A swinging suspension beam needs a peg that ends its travel through a rubber buffer. Take the beam's inner face as datum. The beam is a tube with 1.5 mm walls around a nylon insert. Wall and insert are both bored 10 mm, and the far wall closes the hole 18.5 mm behind the datum.

The bought buffer is a polyurethane sleeve, 18 mm outside, 9.6 bore and 13 long. It lands on a fixed metal wing that spans 3 to 14 mm in front of the datum. A body panel passes just beyond, so nothing may stand more than 15 mm in front.

In the worst case, with the whole vehicle on one wheel, the buffer takes 650 N across the peg. It must not work its way off. The peg isn't removed in service. 30 a year.

The peg is a cantilever. The buffer touches the wing from 3 to 13.5 mm out, so 650 N acts about 8.3 mm from the beam's face: 5.4 N m. A tube of 10 mm outside and 7 mm bore has a section modulus of 75 mm³, which gives 72 MPa. 6061-T6 stands that easily, and the bore takes out half the weight.

It is turned from bar in one clamping. The body is 10.03 mm for a press fit in the 10 mm holes, with a 0.5 mm chamfer to start it. The body is 32 mm long, so when the tip meets the far wall 13.5 mm stands out, enough for the 13 mm buffer. The closed hole sets the depth, and no gauge is needed.

A head 13 mm across and 1.2 thick keeps the buffer on. It ends 14.7 mm from the beam, inside the 15 mm limit. The buffer goes on from the tip before pressing.

CAD program (CadQuery, mm):

```python
"""Stop pin. Its tip is z = 0; the head keeps the buffer on"""

import cadquery as cq

STOP_PIN_D, STOP_PIN_BORE, STOP_PIN_L, STOP_PIN_HEAD = 10, 7, 32, (13, 1.2)  # pressed in until it meets the outer wall
PRESS = 0.03

r, bore, (head, head_t) = (STOP_PIN_D + PRESS) / 2, STOP_PIN_BORE / 2, STOP_PIN_HEAD

# (radius, z) corners, turned about z
pin = (
    cq.Workplane("XZ")
    .polyline([
        (bore, 0),
        (r - 0.5, 0),
        (r, 0.5),
        (r, STOP_PIN_L),
        (head / 2, STOP_PIN_L),
        (head / 2, STOP_PIN_L + head_t),
        (bore, STOP_PIN_L + head_t),
    ])
    .close()
    .revolve(360, (0, 0, 0), (0, 1, 0))
)

result = pin
```
